- Joins a carriage under a slotted cover to a wafer pusher above it. 120 a year.
- Datum: middle of the carriage's top; y points rearward, z up.
- Carriage: a groove along y, 10.05 mm wide and 1 deep, each flank within 0.01, ending at y = 22. M3 threads on its centre line at y = -6.5 and 18.5.
- Cover: top face at z = 5, slot 16 wide. Anything wider than the slot stays 2 mm above it.
- Pusher: 30 wide where it is held, underside at z = 19, from the front face to y = -11.5. M2 screws at x = ±10, y = -45 and -17.
- Front pad: 30 x 12, on a face at y = -49; M2 screws at x = ±10, z = 13.
- The pusher's arc, at y = -52.5, may lie 0.2 off the groove's line.
- Load: 24 N along y at z = 22.
- Clean room.

The slot and the alignment decide this shape. A neck 10 mm wide passes the 16 mm slot with 3 mm each side, then widens to a 30 mm head. The head starts at z = 7, so it clears the cover by the required 2 mm.

The neck's foot sits 1 mm deep in the groove. With its own flanks also held to 0.01, the play is 0.01 to 0.09 mm. Below the head, the foot's front end is relieved by 0.2 a side, so only the rear 27 mm bears. These flanks can be milled in one holding with the pusher's holes. At worst the arc is 0.09 × 61/27 = 0.2 mm off line.

Two M3 screws go down through the neck, heads sunk 3.5 mm. The 24 N push, 23 mm above the groove's floor, pulls on the front one with only 24 × 23/28.5 = 19 N. The pad's blind holes run into the pusher's, which are open below, so none traps washing fluid.

It is milled from 6061 bar and clear anodised.

The model, in FreeCAD:

```python
"""Arm. The neck that rises through the slot, and the head under the pusher. Origin: middle of the saddle's top."""

import FreeCAD as App
import Part
from FreeCAD import Vector

PITCH = {2: 0.4, 2.5: 0.45, 3: 0.5, 4: 0.7, 5: 0.8, 16: 1.5}
CLEAR = {2: 2.4, 2.5: 2.9, 3: 3.4, 4: 4.5}
M3_BORE_D = 6.5
M2_DEPTH = 5
SPINE_H = 20
GUIDE_H = 14
CARRIAGE_Y = 189
SADDLE_T = 7  # it runs 4 under the cover, whose lips sink 1.8 under 10 N and 3.3 under 20
SADDLE_Z = SPINE_H + GUIDE_H
SADDLE_TOP = SADDLE_Z + SADDLE_T
NECK_W, NECK_Y, NECK_R = 10, (177.5, 212.5), 5
NECK_SCREWS, NECK_BORE = (182.5, 207.5), 3.5
NECK_SUNK = 1
NECK_RELIEF, NECK_RELIEF_R = 0.2, 4  # under the head's fillets, so that only flanks milled in one holding bear in the groove
HEAD_W, HEAD_Y, HEAD_Z = 30, 140, (48, 60)
PUSHER_SCREW_X, PUSHER_SCREW_Y = 10, (144, 172)
PUSHER_SCREWS = [(s * PUSHER_SCREW_X, y) for y in PUSHER_SCREW_Y for s in (-1, 1)]
PAD_SCREW_Z = 54
DOWN = Vector(0, 0, -1)
BACK = Vector(0, 1, 0)
SIDES = (-1, 1)


def slab(x, y, z):
    """A box between the limits x, y and z."""
    return Part.makeBox(x[1] - x[0], y[1] - y[0], z[1] - z[0], Vector(x[0], y[0], z[0]))


def slot(x, y, z, length, r):
    """A slot along y between the limits z, with length between the centres of its ends."""
    y0, y1 = span(length, y)
    a, b = Vector(x + r, y1, z[0]), Vector(x - r, y1, z[0])
    c, d = Vector(x - r, y0, z[0]), Vector(x + r, y0, z[0])
    wire = Part.Wire([
        Part.Arc(a, Vector(x, y1 + r, z[0]), b).toShape(),
        Part.LineSegment(b, c).toShape(),
        Part.Arc(c, Vector(x, y0 - r, z[0]), d).toShape(),
        Part.LineSegment(d, a).toShape(),
    ])
    return Part.Face(wire).extrude(Vector(0, 0, z[1] - z[0]))


def span(width, middle=0):
    return middle - width / 2, middle + width / 2


def less(limits, origin):
    return tuple(v - origin for v in limits)


def bore(d, depth, start, way=DOWN):
    """A flat-bottomed or through hole."""
    return Part.makeCylinder(d / 2, depth, start, way)


def drilled(d, depth, start, way=DOWN):
    """A blind hole with its drill point."""
    point = Part.makeCone(d / 2, 0, 0.3 * d, start + way * depth, way)
    return bore(d, depth, start, way).fuse(point)


def tapped(d, depth, start, way=DOWN):
    """A blind thread, drilled three pitches deeper."""
    core = drilled(d - PITCH[d], depth + 3 * PITCH[d], start, way)
    return bore(d, depth, start, way).fuse(core).removeSplitter()


neck, (low, top), front = less(NECK_Y, CARRIAGE_Y), less(HEAD_Z, SADDLE_TOP), HEAD_Y - CARRIAGE_Y

arm = slab(span(HEAD_W), (front, neck[0]), (low, top))
arm = arm.fuse(slab(span(NECK_W), neck, (low, top))).removeSplitter()
corners = [
    e for e in arm.Edges
    if abs(abs(e.CenterOfMass.x) - NECK_W / 2) < 1e-4
    and abs(e.CenterOfMass.y - neck[0]) < 1e-4
    and abs(e.CenterOfMass.z - (low + top) / 2) < 1e-4
]
arm = arm.makeFillet(NECK_R, corners)

foot = slab(span(NECK_W), neck, (-NECK_SUNK, low))
for s in SIDES:
    x = s * (NECK_W / 2 - NECK_RELIEF + NECK_RELIEF_R)
    foot = foot.cut(slot(x, neck[0], (-NECK_SUNK, low), 2 * NECK_R, NECK_RELIEF_R))
arm = arm.fuse(foot).removeSplitter()

for y in NECK_SCREWS:
    start = Vector(0, y - CARRIAGE_Y, top)
    arm = arm.cut(bore(M3_BORE_D, NECK_BORE, start))
    arm = arm.cut(bore(CLEAR[3], top + NECK_SUNK, start))
for x, y in PUSHER_SCREWS:
    start = Vector(x, y - CARRIAGE_Y, top)
    arm = arm.cut(bore(2, M2_DEPTH, start))
    arm = arm.cut(bore(2 - PITCH[2], top - low, start))
for s in SIDES:
    start = Vector(s * PUSHER_SCREW_X, front, PAD_SCREW_Z - SADDLE_TOP)
    arm = arm.cut(tapped(2, M2_DEPTH, start, BACK))  # these holes vent into those of the pusher

result = arm
Part.show(result)
```
